Please draw the moving half of the table's hinge. The table, with an 800 kg slab on it, turns up through 85° about two pins near its front edge, rear end rising.

From the pin's axis: the underside of a 100 mm wide box tube is 70 mm above, and the tube's front end is 95 mm ahead. The fixed fork leaves a gap of 42 mm. Behind the axis, at 45 mm, stands the fork's base plate, which reaches 15 mm above the axis. The pin is 35 mm and runs in a pressed-in bush of 41 mm outside diameter.

At the start of a lift each pin pushes rearward with 39 kN and down with 7 kN. A jam can raise these to 76 and 20 kN. It is wet and gritty. 120 a year.

The push is mostly level and acts 70 mm below the tube, so the lug needs a long foot. I make that 130 mm, from 90 mm ahead of the pin to 40 mm behind. At the foot, 39,300 x 70 / (40 x 130² / 6) = 24 MPa, and about twice that in a jam.

The lug is 40 mm thick, which fills the fork with 1 mm free on each side. It gives the bush its full length: 40 kN / (35 x 40) = 29 MPa on the bronze.

The eye's radius is 40 mm. That leaves 19.5 mm of steel round the bush and 5 mm to the base plate. The rear edge rises straight from the eye, and as the table lifts it swings away from the plate.

S235 plate is flame cut, as 40 mm is too thick for most laser cutters, and welded to the tube. The 41 mm bore is finished by machining, because a cut edge would not hold a press fit.

CAD program (build123d, mm):

```python
"""Hinge lug."""

import math
from build123d import *

TABLE_LOW = 405
HINGE_Z = 335
HINGE_R = 40
BUSH = 41
EYE_W = 40


def polar(r, angle):
    return r * math.cos(math.radians(angle)), r * math.sin(math.radians(angle))


CUT = Mode.SUBTRACT


def touch(point, r, side):
    """Where a line from the point touches a circle about the origin, anticlockwise of it for side 1."""
    return polar(r, math.degrees(math.atan2(point[1], point[0]) + side * math.acos(r / math.hypot(*point))))


def lug_sketch(r, points, bore):
    """An eye about the origin that runs out to the points, given anticlockwise."""
    with BuildSketch() as lug:
        with BuildLine():
            start, end = touch(points[0], r, -1), touch(points[-1], r, 1)
            sides = Polyline(start, *points, end)
            TangentArc(end, start, tangent=sides % 1)
        make_face()
        Circle(bore / 2, mode=CUT)
    return lug.sketch


with BuildPart() as lug:
    extrude(lug_sketch(HINGE_R, [(HINGE_R, TABLE_LOW - HINGE_Z), (-90, TABLE_LOW - HINGE_Z)], BUSH), EYE_W / 2, both=True)

result = lug.part
```
